Each of these parts forms two legs of a spraying drone and the beam between them that carries hub and tank. Heights are from the floor and widths from the middle. The legs end in fittings with 25.1 mm bores on skids at ±435 mm, 22 mm high. The bores lean inward by 6.5° and are closed 14 mm up the leg from the skid's axis; a 5 mm bolt crosses each leg 27 mm up, square to the skid. At 862 mm height, two clamps with 25 mm bores, 48 mm long and centred at ±180 mm, hold the hub. Tray clamps grip each leg 455 and 627 mm up it, and a brace is joined between the legs at 77 mm height. Each leg carries 576 N standing, more on landing. It is hosed down daily; 120 are needed a year.

Clamps and fittings all want a straight 25 mm round, so one bent tube does the work of two legs and a beam without joints at the corners.

I use 6061-T6 tube with a 3 mm wall, which bends and welds. If the feet could slide freely, standing load would bend the beam at the hub clamp with 576 N x 255 mm. On a section of 1,022 mm³ that is 144 MPa, about half of yield. The brace holds the feet together and lowers it. Hard landings still need a drop test.

The two bends have a radius of 110 mm, over four times the diameter. They leave the beam straight to 241 mm from the middle, past the hub clamps' ends at 204 mm, and the legs straight well above the upper tray clamps.

The ends are cut square to the leg, to stand on the fittings' floors. A 5.5 mm hole through each takes the bolt, drilled in a jig after bending. Powder coating follows the welding of the brace, with the lowest 24 mm of each leg, which stand in the fittings, masked: a coat of 0.06 to 0.1 mm adds 0.12 to 0.2 mm to the diameter, and the bores leave only 0.1 mm.

CAD program (build123d, mm):

```python
"""Leg hoop."""

import math
from build123d import *

CLEAR = {3: 3.4, 4: 4.5, 5: 5.5, 6: 6.6, 8: 9}
LEG_D = 25
LEG_WALL = 3
LEG_TOP = 862
LEG_BEND = 110
LEG_LEAN = 6.5
SKID_X = 435
SKID_Z = 22
TEE_SEAT = 14
TEE_BOLT_Z = 27


def tan(angle):
    return math.tan(math.radians(angle))


def facing(at, way):
    """The place at a point whose z looks that way."""
    return Plane(at, z_dir=way).location


LEG = Pos(SKID_X, 0, SKID_Z) * Rot(0, -LEG_LEAN, 0)
LEG_CORNER_X = SKID_X - (LEG_TOP - SKID_Z) * tan(LEG_LEAN)

foot = (LEG * Pos(0, 0, TEE_SEAT)).position
with BuildPart() as hoop:
    with BuildLine(Plane.XZ) as path:
        FilletPolyline((foot.X, foot.Z), (LEG_CORNER_X, LEG_TOP), (-LEG_CORNER_X, LEG_TOP), (-foot.X, foot.Z), radius=LEG_BEND)
    with BuildSketch(Plane(LEG * Pos(0, 0, TEE_SEAT))):
        Circle(LEG_D / 2)
        Circle(LEG_D / 2 - LEG_WALL, mode=Mode.SUBTRACT)
    sweep(path=path.wire())
    with Locations(*[Rot(0, 0, turn) * LEG * facing((0, 0, TEE_BOLT_Z), (1, 0, 0)) for turn in (0, 180)]):
        Cylinder(CLEAR[5] / 2, 2 * LEG_D, mode=Mode.SUBTRACT)

result = hoop.part
```
